A drag chain brings a water hose and a sensor lead to the sliding carriages of a pipe scanner's arm. This bracket carries the chain's fixed end.

Origin: the lower mounting screw, on the arm's side face. X points outward from that face, Y back from the beam, Z up. These axes are left-handed: a model in ordinary right-handed axes needs X reversed, or it comes out as the mirror image.
- Mounting: two M5 screws along X, at Z 0 and 10.
- Chain anchor: rests on a face at Y 45 that looks back, held by two M3 screws at X 56.5, Z 41.5 and 51.5.
- Hose clip: one M3 screw at X 47.5, Y 32, Z 91.5, on a face that looks toward the arm. Hose and lead rise beside it.
- Keep clear: beam and carriages ahead of Y -8; the chain's moving run, up to Y 3 and above Z 33.5.
- Keep clear below and behind: a drive wheel, 63 mm in diameter, that turns about an axis along X at Y 41, Z -4.5, and reaches from X 2.5 to 52.5; a thumb screw's knob, 21 mm in diameter at X -10, Y 41, with room for fingers. The arm tilts about the wheel's axis. When it is fully raised, the scanner's body stands behind Y 23 and above Z 33.7, out to X 33.2.
- If the chain jams, the slide pulls on the anchor with 260 N along X.
- Outdoors, 60 a year.

The bracket has to pass under the moving chain and come up again behind it. So it has three parts: a leg on the mounting face, a flat shelf, and a post.

The leg is 10 mm thick and takes both M5 screws. The shelf is 4 mm thick with its top at Z 32.5, 1 mm under the chain's run, and its underside 1.5 mm above the wheel. The post is 15 x 18 mm. Its back is the anchor's seat, and it goes on up to Z 96.5 so that one piece also holds the hose clip.

A jam puts 260 N on the anchor, 16 mm above the middle of the shelf. If only the leg's 15 mm of width carried it, the shelf would see 260 x 16 / 40 = 104 MPa from that height, and 260 x 55 / 150 = 95 MPa because the chain pulls 55 mm behind the leg's middle. Together that is about 200 MPa, below the 240 at which 6061-T6 yields.

I mill it from one block, post side first, and anodise it. At 60 a year that needs no tool beyond a drill jig, and there is no joint between shelf and post to work loose.

The model, in OpenSCAD:

```openscad
// Chain bracket, drawn from the arm's origin: the brief's origin lies at (-84.5, -41, 4.5).
//
// y and z point as in the brief, but x points the other way, toward the arm: the brief's axes are left-handed.

$fn = 96;
eps = 0.01;

PITCH_M3 = 0.5;
CLEAR_M5 = 5.5;
BRACKET_X = 64.5;
BRACKET_W = 20;
BEAM_REAR = -49;
BEAM_BOTTOM = -2;
BRACKET_SCREWS = [[-41, 4.5], [-41, 14.5]];
CHAIN_H = 20;
CHAIN_Z = 51;
CHAIN_SCREWS = [-5, 5];
CHAIN_START = [-156, 14];
GUIDE_AT = [-9, 96];
CHAIN_BRACKET_X = -131;
CHAIN_STEP_X = -102;
CHAIN_SHELF = 33;
CHAIN_SHELF_T = 4;
CHAIN_LEG_T = 10;
CHAIN_ANCHOR = 15;

inner = -BRACKET_X - BRACKET_W;
post_y = CHAIN_START[1] - CHAIN_H / 2;
post_from = -147;
post_to = -132;
post_front = -14;
post_top = 101;

// Points of a quarter arc, from one angle to another
function arc(centre, r, from, to, steps = 24) =
    [for (i = [0:steps])
        let (a = from + (to - from) * i / steps)
        centre + r * [cos(a), sin(a)]];

function point_of(d) = d / 2 * tan(20);

// Holes open at z = 0 and run down along -z
module bored(d, depth) {
    translate([0, 0, -depth - eps])
        cylinder(d = d, h = depth + 2 * eps);
}

module tapped(d, pitch, depth) {
    core = d - pitch;
    drilled = depth + 3 * pitch;
    rotate_extrude()
        polygon([
            [0, eps],
            [0, -drilled - point_of(core)],
            [core / 2, -drilled],
            [core / 2, -depth],
            [d / 2, -depth],
            [d / 2, eps]
        ]);
}

module shelf() {
    translate([0, 0, CHAIN_SHELF])
        linear_extrude(CHAIN_SHELF_T)
            polygon(concat(
                arc([CHAIN_BRACKET_X + 5, BEAM_REAR + 5], 5, 180, 270),
                [[inner, BEAM_REAR], [inner, -18]],
                arc([CHAIN_STEP_X + 3.5, -14.5], 3.5, 270, 180),
                [[CHAIN_STEP_X, post_y], [post_from, post_y], [post_from, post_front]],
                arc([CHAIN_BRACKET_X - 10, post_front - 10], 10, 90, 0)
            ));
}

module leg() {
    translate([inner - CHAIN_LEG_T, BEAM_REAR, BEAM_BOTTOM])
        cube([CHAIN_LEG_T, -34 - BEAM_REAR, CHAIN_SHELF - BEAM_BOTTOM + eps]);
}

module post() {
    translate([post_from, post_front, CHAIN_SHELF])
        cube([post_to - post_from, post_y - post_front, post_top - CHAIN_SHELF]);
}

module chain_bracket() {
    difference() {
        union() {
            shelf();
            leg();
            post();
        }
        for (p = BRACKET_SCREWS)
            translate([inner, p[0], p[1]])
                rotate([0, 90, 0])
                    bored(CLEAR_M5, CHAIN_LEG_T);
        for (z = CHAIN_SCREWS)
            translate([CHAIN_START[0] + CHAIN_ANCHOR, post_y, CHAIN_Z + z])
                rotate([-90, 0, 0])
                    tapped(3, PITCH_M3, 7);
        translate([post_to, GUIDE_AT[0], GUIDE_AT[1]])
            rotate([0, 90, 0])
                tapped(3, PITCH_M3, 7);
    }
}

chain_bracket();
```
